- Four of these hold a burst guard above a centrifuge's chassis; 8,000 are needed a year.
- The guard is a plated mild steel ring, 212 mm across outside, 2 mm thick and 0.8 kg. It stands from 51 to 127 mm above the chassis and is welded to the legs before it is fitted.
- On the chassis each leg has two M5 captive nuts, 14 mm apart along the ring and 14 mm out from its outer face. The screws, with 9.5 mm heads, come from above.
- Under the ring and inside it the chassis is taken up by a power supply and an earth stud. Outward there are 21 mm of chassis from the ring's outer face.
- If the rotor bursts, half of it brings an estimated 170 J to the ring. The legs must keep the ring at its height.
- Indoors, 2 to 40 °C.

The leg is a plain angle: laser cut from 3 mm mild steel S235, with two holes in its foot, and bent once. The same steel as the ring's welds to it without trouble, and the two are zinc plated together.

The foot points outward, because the supply and the earth stud leave no room inside. It is 20 mm long, within the 21 mm of chassis. The bend's inner radius is 3 mm and ends 6 mm from the upright's face, so the screw heads, which start at 14 - 4.75 = 9.25 mm, lie flat.

At 28 mm wide, the foot takes both heads with 4.5 mm between them and 2.25 mm to each side; 1.25 mm is left to the foot's end. The 5.5 mm holes give the M5 screws 0.5 mm of play for scatter from the welding.

The upright is 90 mm high. It overlaps the ring by 90 - 51 = 39 mm, which gives long welds to hold the ring upright if it is struck.

The part in CadQuery (millimetres):

```python
"""Guard leg."""

import cadquery as cq

LEG_T = 3
LEG_W = 28
LEG_H = 90
LEG_FOOT = 20
LEG_HOLES = [(14, -7), (14, 7)]
LEG_HOLE = 5.5

leg = (
    cq.Workplane("XZ")
    .polyline([(0, 0), (LEG_FOOT, 0), (LEG_FOOT, LEG_T), (LEG_T, LEG_T), (LEG_T, LEG_H), (0, LEG_H)])
    .close()
    .extrude(LEG_W / 2, both=True)
)
for corner, radius in (((0, 0, 0), 2 * LEG_T), ((LEG_T, 0, LEG_T), LEG_T)):
    leg = leg.edges("|Y").edges(cq.selectors.NearestToPointSelector(corner)).fillet(radius)

leg = (
    leg.copyWorkplane(cq.Workplane("XY", origin=(0, 0, LEG_T)))
    .pushPoints(LEG_HOLES)
    .hole(LEG_HOLE)
)

result = leg
```
